For launch, each of a satellite's four solar panels is held down at one point. The panel is an 8 mm sandwich with 0.5 mm aluminium skins, too thin to take that force at a single spot. This part spreads it over the outer skin.

- Four a year, one for each panel.
- An M10 spigot passes through on the datum axis. A nut-like cap, 16 mm across, screws onto it and bears on this part.
- Under the cap, an aluminium insert, 16 mm across with a 10.2 mm bore, is bonded into the panel's honeycomb core between the skins.
- Force on the panel: up to 450 N, outward against the cap.
- The outer skin is convex across the panel, with a radius of 1040 mm.
- Solar cells and their wires leave free 75 mm or more each way along the panel, and 21 mm each way across it.
- Vacuum, with large temperature swings.

The insert bears the cap's pressure, but alone it would pass the 450 N on to the 7 mm core as shear round its rim: π × 16 × 7 = 352 mm², or 1.3 MPa, about as much as a light honeycomb bears. A plate of 130 × 38 mm stiffens the skin and carries the force further out. At 2 mm it is too thin to spread it evenly to its ends, but it needn't: 16 mm from the axis the core already offers 2π × 16 × 7 = 704 mm², and the shear is down to 0.64 MPa.

The gap between the cells sets the shape: long along the panel, and at least 2 mm clear of cells and wires at each side. Across 38 mm the skin falls away by only 0.17 mm, so the plate stays flat and the adhesive fills the difference. Rolling it would gain nothing.

It is cut by laser from 2 mm 6061, an aluminium alloy like the skin, so the two expand alike and the bond isn't sheared by the temperature swings. The corners have a 5 mm radius, which eases the peel at the bond's ends. The 10.2 mm hole clears the spigot.

The part in FreeCAD (millimetres):

```python
"""Tie plate."""

import FreeCAD as App
import Part
from FreeCAD import Vector

INSERT_BORE = 10.2
TIE_L, TIE_W, TIE_T = 130, 38, 2


def rounded(w, h, r, z0, z1):
    box = Part.makeBox(w, h, z1 - z0, Vector(-w / 2, -h / 2, z0))
    corners = [e for e in box.Edges
               if abs(e.Vertexes[0].Z - e.Vertexes[-1].Z) > (z1 - z0) / 2]
    return box.makeFillet(r, corners)


plate = rounded(TIE_L, TIE_W, 5, 0, TIE_T)
bore = Part.makeCylinder(INSERT_BORE / 2, TIE_T + 2, Vector(0, 0, -1))

result = plate.cut(bore)
Part.show(result)
```
